A child steers a toy with two thumb sticks, and each needs a cap, 200,000 a year in all. Measured from the stick's pivot, the lever is 4 mm in diameter with flats 3 mm apart and ends 12 mm up. It tilts about two crossed axes. Round it stands a fixed spherical cover centred on the pivot, 16.5 mm in radius inside and 18 mm outside, with a square opening 19.8 mm wide and corners of 7 mm radius. The cap goes onto the lever first and must then pass up through that opening. It has to stop the stick against the opening's rim at 25° along either axis, keep dirt out at that tilt, and give a thumb a sure hold.

The neck's size follows from the stop. The rim is 9.9 mm to the side and √(18² − 9.9²) = 15.0 mm up, so at 25° the neck's radius must be (9.9 − 15.0 × tan 25°) × cos 25° = 2.6 mm. The neck is 5.2 mm across.

Below it a dome of 16 mm radius runs 0.5 mm under the cover. Its skirt reaches 71° from the axis. At full tilt 46° is left on the far side, and the opening's side ends at 37°, so it stays closed.

The head is 16.6 mm across and passes the opening. Twenty ribs and a ring of fourteen pips give grip. The socket is 0.04 mm tighter than the lever and presses on over 5.5 mm.

ABS holds that press fit and moulds the fine ribs cleanly. Two slides form the neck, the dome's outside and the head's underside.

The part in FreeCAD (millimetres):

```python
"""Thumb cap."""

import FreeCAD as App
import Part
from FreeCAD import Vector
from math import atan2, cos, radians, sin, sqrt, tan

DRAFT = 1
pivot_z = -6.9
dome_out, dome_wall, dome_skirt = 16, 1.3, 71
neck_d, cap_d, cap_z, cap_ribs, cap_pips = 5.2, 16.6, 19.5, 20, 14
lever_d, lever_flat, lever_l = 4, 3, 12
Z = Vector(0, 0, 1)


def post(d, z0, z1, draft=DRAFT):
    """A round boss or pin, d across at z0, that narrows toward z1."""
    h = z1 - z0
    return Part.makeCone(d / 2, d / 2 - h * tan(radians(draft)), h, Vector(0, 0, z0))


def lever_section(z0, z1, less=0):
    """The lever's round section with two flats, from z0 to z1."""
    h, flat = z1 - z0, lever_flat - less
    rod = Part.makeCylinder((lever_d - less) / 2, h, Vector(0, 0, z0))
    return rod.common(Part.makeBox(lever_d, flat, h, Vector(-lever_d / 2, -flat / 2, z0)))


def arc(centre, start, end):
    """The short arc about centre from start to end."""
    a, b = start - centre, end - centre
    middle = centre + (a + b).normalize() * a.Length
    return Part.Arc(start, middle, end).toShape()


def make_thumb_cap():
    """Dome, neck and ribbed head; origin at the stick's pivot."""
    top, rim, neck = cap_z - pivot_z, cap_d / 2, neck_d / 2
    inner, socket = dome_out - dome_wall, lever_d / 2 + 1.1
    at = lambda r, z: Vector(r, 0, z)
    on = lambda ball, r: at(r, sqrt(ball ** 2 - r ** 2))
    skirt = at(dome_out * sin(radians(dome_skirt)), dome_out * cos(radians(dome_skirt)))
    hem = at(sqrt(inner ** 2 - (skirt.z - 0.8) ** 2), skirt.z - 0.8)
    brow, brim = at(4.1, top), at(rim - 0.1, top - 2.3)

    # fillets where the neck meets the dome and the head
    fillet = 1
    low = on(dome_out + fillet, neck + fillet)
    dome_start = low * (dome_out / (dome_out + fillet))
    neck_low = at(neck, low.z)
    slope = atan2(1.5, rim - neck)
    high = at(neck + fillet, top - 4.6 + fillet * tan(slope) - fillet / cos(slope))
    neck_high = at(neck, high.z)
    head_end = high + at(-fillet * sin(slope), fillet * cos(slope))

    edges = [arc(Vector(), dome_start, skirt)]
    edges += Part.makePolygon([skirt, at(skirt.x + 0.02, hem.z), hem]).Edges
    edges.append(arc(Vector(), hem, on(inner, socket + 0.15)))
    edges += Part.makePolygon([
        on(inner, socket + 0.15), at(socket, lever_l - 5.5), at(0, lever_l - 5.5), at(0, top - 0.5),
        at(brow.x - 0.5, top - 0.5), at(brow.x - 0.3, top), brow, brim, at(rim, top - 3.1), head_end,
    ]).Edges
    edges.append(arc(high, head_end, neck_high))
    edges.append(Part.makeLine(neck_high, neck_low))
    edges.append(arc(low, neck_low, dome_start))
    body = Part.Face(Part.Wire(edges)).revolve(Vector(), Z, 360)

    points = [at(brow.x + 0.1, top - 0.5), at(brim.x - 0.1, brim.z - 0.3),
              at(brim.x - 0.15, brim.z + 0.4), at(brow.x + 0.2, top + 0.15)]
    rib = Part.Face(Part.makePolygon(points + points[:1])).extrude(Vector(0, 0.8, 0))
    rib.translate(Vector(0, -0.4, 0))
    ribs = [rib.rotated(Vector(), Z, (i + 0.5) * 360 / cap_ribs) for i in range(cap_ribs)]

    pip = post(0.8, top - 0.5, top - 0.1, 20).translated(Vector(2.9, 0, 0))
    pips = [pip.rotated(Vector(), Z, i * 360 / cap_pips) for i in range(cap_pips)]
    body = body.fuse(ribs + pips).removeSplitter()

    body = body.cut(lever_section(lever_l - 6, lever_l, 0.04))  # pressed onto the lever's flats; the fixed cover traps the dome
    return body.cut(post(2.6, lever_l, top - 2.2))


result = make_thumb_cap()
Part.show(result)
```
